This part holds a harvesting robot's battery between two steel chassis walls, 280 mm apart inside, and keeps those walls square while they are welded. Measured from the front face, the ground and the centre plane, the battery (170 wide, 130 deep, 110 high, 3.8 kg) has its middle 85 back and its underside 196 up; a 25 mm strap ties it down. M4 screws come through each wall 167 back, at 250 and 362 up, and the tower's seam lies at 380. On each side a 22 mm gas spring, centred 125 out, swings through the level of the battery's underside between 30 and 95 back, and a cable grommet for a 26 mm hole sits 104 out and 132 back. The air is humid, and 30 are needed a year.

The walls are welded steel, so I make the tray from 2 mm DC01, laser-cut and bent, and powder-coat it with them after welding. The floor spans the full 280 mm. A lip 12 mm above the floor in front and a back wall behind leave the battery 4 mm each way.

The back wall rises to 372 mm, 8 below the seam. From it a tab, 134 mm high, turns back along each chassis wall and takes two clinch nuts. Screwed up first, these tabs hold the walls square for the welder. A 3 mm relief under each tab frees its bend.

Two slots of 4 × 28 mm beside the battery pass the strap under the floor. The sides are notched from 22 to 100 mm back, so the gas springs swing with at least 5 mm to spare. Two 26 mm holes take the grommets.

The model, in build123d:

```python
"""Battery tray."""

from build123d import *

UP = (0, 0, 1)
RIGHT = (1, 0, 0)
BACK = (0, 1, 0)
SIDES = (-1, 1)
CUT = Mode.SUBTRACT
CLINCH = {3: 4.2, 4: 5.4, 5: 6.4, 6: 8.7}  # holes for self-clinching nuts


def facing(way, points, row=None):
    """Places whose z axis points that way."""
    return [Location(Plane(p, x_dir=row or (BACK if way[0] else RIGHT), z_dir=way)) for p in points]


def pairs(points):
    """Each point on the left and on the right."""
    return [(s * x, y, z) for x, y, z in points for s in SIDES]


def on_sides(half, points):
    """Places on the body's left side, then on its right, facing outward."""
    return [p for s in SIDES for p in facing((s, 0, 0), [(s * half, y, z) for y, z in points])]


STEEL = 2
HALF = 142
INNER = HALF - STEEL
SEAM_Z = 380
STRUT_X = 125
TRAY_Z = 196
TRAY_BACK = 156
BATTERY = (170, 130, 110)
TRAY_TAB = (175, 238, SEAM_Z - 8)  # its rear edge, bottom and top
TRAY_SCREWS = on_sides(HALF, [(TRAY_TAB[0] - 8, z) for z in (250, 362)])
BATTERY_AT = Location((0, 85, TRAY_Z))
TRAY_GROMMETS = facing(UP, pairs([(104, 132, TRAY_Z)]))
GROMMET_HOLE = 26


def outline(points, plane=Plane.XY):
    """A sketch through corners (x, y), or (x, y, radius) where they are rounded."""
    with BuildSketch(plane, mode=Mode.PRIVATE) as sketch:
        with BuildLine():
            Polyline([p[:2] for p in points], close=True)
        make_face()
        for x, y, radius in (p for p in points if len(p) == 3):
            fillet(sketch.vertices().sort_by_distance((x, y, 0))[0], radius)
    return sketch.sketch


def prism(plane, points, start, end, mode=Mode.ADD):
    extrude(outline(points, plane.offset(start)), amount=end - start, dir=plane.z_dir, mode=mode)


def rect(x0, x1, y0, y1, r=0):
    return [(x, y, r) if r else (x, y) for x, y in ((x0, y0), (x1, y0), (x1, y1), (x0, y1))]


def block(x0, x1, y0, y1, z0, z1, mode=Mode.ADD):
    with Locations(((x0 + x1) / 2, (y0 + y1) / 2, (z0 + z1) / 2)):
        Box(abs(x1 - x0), abs(y1 - y0), abs(z1 - z0), mode=mode)


def boss(d, z0, z1, places=(Location(),), mode=Mode.ADD):
    with Locations(*[p * Pos(0, 0, (z0 + z1) / 2) for p in places]):
        Cylinder(d / 2, abs(z1 - z0), mode=mode)


def drill(places, d, depth, start=0):
    boss(d, -start, -depth, places, CUT)


def folded(line, t):
    """Section of a sheet that lies left of the line, with an inside radius of one thickness at each bend."""
    ways = [(Vector(*b) - Vector(*a)).normalized() for a, b in zip(line, line[1:])]
    near, far = [], []
    for k, point in enumerate(line):
        a, b = ways[max(k - 1, 0)], ways[min(k, len(ways) - 1)]
        other = Vector(*point) + Vector(-a.Y - b.Y, a.X + b.X) * (t / (1 + a.dot(b)))
        radii = ((), ()) if k in (0, len(line) - 1) else ((2 * t,), (t,)) if a.cross(b).Z > 0 else ((t,), (2 * t,))
        near.append((*point, *radii[0]))
        far.append((other.X, other.Y, *radii[1]))
    return near + far[::-1]


y, wall, (tab_end, tab_bottom, top) = BATTERY_AT.position.Y, TRAY_BACK - STEEL, TRAY_TAB
with BuildPart() as part:
    prism(Plane.YZ, folded([(14, TRAY_Z + 12), (14, TRAY_Z - STEEL), (TRAY_BACK, TRAY_Z - STEEL), (TRAY_BACK, top)], STEEL), -INNER, INNER)
    for s in SIDES:
        block(s * (BATTERY[0] / 2 - 1), s * (BATTERY[0] / 2 + 3), y - 14, y + 14, TRAY_Z - 3, TRAY_Z, CUT)
        prism(Plane.XY, rect(s * (STRUT_X - 26), s * (INNER + 5), 22, 100, 4), TRAY_Z - 3, TRAY_Z, CUT)  # the gas strut swings here
        block(s * (INNER - 3 * STEEL), s * INNER, wall, TRAY_BACK, tab_bottom - 3, top, CUT)
    prism(Plane.XY, folded([(-INNER, tab_end), (-INNER, wall), (INNER, wall), (INNER, tab_end)], STEEL), tab_bottom, top)  # screwed on, the tabs square the sides for welding
    drill(TRAY_SCREWS, CLINCH[4], 5)
    drill(TRAY_GROMMETS, GROMMET_HOLE, 3)

result = part.part
```
